A terminal for wires of up to 35 mm² needs a moving clamp that draws the wire against a fixed copper tongue. Depths are from the tongue's rear face, which is 9.2 mm wide; the tongue is 2 mm thick. Wires up to 9.2 mm across lie behind it, and a comb pin 1.5 mm thick may lie in front. An M5 screw with a 0.8 mm pitch, tightened to 3 Nm, runs in the clamp and pushes on the tongue or pin, so the clamp carries 3.3 kN. The screw has 15.5 mm of full thread from its tip, and the clamp must still close on the thinnest wire. The plastic housing leaves 15 mm across the wire and, guard included, 11.3 mm along it, and only stops the clamp turning. A plastic guard, 1.2 mm thick, keys into the clamp's outer edge, centred 3.3 mm behind the datum when the clamp is open. Output is 1.2 million a year.

The force should run round a closed metal loop, so the clamp is a strip folded into a box, made in a progressive die. It is 10.6 mm wide inside, with walls of 2 mm. Open, it leaves 9.4 mm for the wire and 1.7 mm for the pin.

One wall would hold only 2.5 turns of thread. The strip's ends therefore lap, and the M5 hole is tapped through both, 4 mm in all. The screw also locks the laps together. With the box closed to 0.05 mm, the front lap is 15.1 mm from the screw's tip, within its 15.5 mm of thread.

The floor bends between the sides: 3,300 x 12.6 / 8 / 6.4 mm³ would be about 810 MPa with stiff sides, and is more as they bend too. Plain DC01 would yield, so the cage is carbonitrided, then zinc plated and baked at once, since hydrogen from the plating can crack a hard case under lasting load. A torque test, with the screw left tight for two days, must prove it. Two grooves, 0.2 mm deep, bite the wire. Notches 3 mm long and 1.2 mm deep take the guard.

The model, in build123d:

```python
"""Cage. A strip folded to a box; its ends lap, and the screw locks them.

Drawn open. X runs across the wire, Y outward along it, Z forward on the screw's axis; the tongue's rear face is at Z = TONGUE.
"""

from build123d import *

STRIP = 2
TONGUE = 13.8
THREAD = 5
CAGE_T, CAGE_IN, CAGE_H, CAGE_LAP, LAP_GAP = 2, 10.6, 9.6, 4.2, 0.05  # the thread runs through two laps
GROOVES, GROOVE_L, GROOVE_W, GROOVE_DEEP, GROOVE_PITCH = 2, 4.6, 0.6, 0.2, 4
WIRE_ROOM = 9.4
COMB_ROOM = 1.7
KEY_Z = 10.5
KEY_L = 3
KEY_H = 1.2
TIP = TONGUE + STRIP + COMB_ROOM
CAGE_R = CAGE_T / 2
CAGE_FLOOR = TONGUE - WIRE_ROOM
CAGE_X = CAGE_IN / 2 + CAGE_T
CAGE_BACK = CAGE_FLOOR - CAGE_T
CAGE_ROOF = TIP
CAGE_FRONT = TIP + 2 * CAGE_T + LAP_GAP

with BuildPart() as cage:
    with BuildSketch(Plane.XZ):
        with BuildLine():
            x, floor, roof, lap = (CAGE_IN + CAGE_T) / 2, CAGE_BACK + CAGE_T / 2, CAGE_ROOF + CAGE_T / 2, CAGE_FRONT - CAGE_T / 2
            FilletPolyline((CAGE_LAP, roof), (-x, roof), (-x, floor), (x, floor), (x, lap), (-CAGE_LAP, lap), radius=CAGE_R + CAGE_T / 2)
        trace(line_width=CAGE_T)
    extrude(amount=CAGE_H / 2, both=True)
    with Locations((0, 0, CAGE_FLOOR)):  # coined grooves bite the wire
        with GridLocations(0, GROOVE_PITCH, 1, GROOVES):
            Box(GROOVE_L, GROOVE_W, 2 * GROOVE_DEEP, mode=Mode.SUBTRACT)
    with Locations((0, CAGE_H / 2, KEY_Z)):  # notches for the guard's keys
        Box(3 * CAGE_X, 2 * KEY_H, KEY_L, mode=Mode.SUBTRACT)
    with Locations((0, 0, CAGE_FRONT)):
        Hole(THREAD / 2, 3 * CAGE_T)

result = cage.part
```
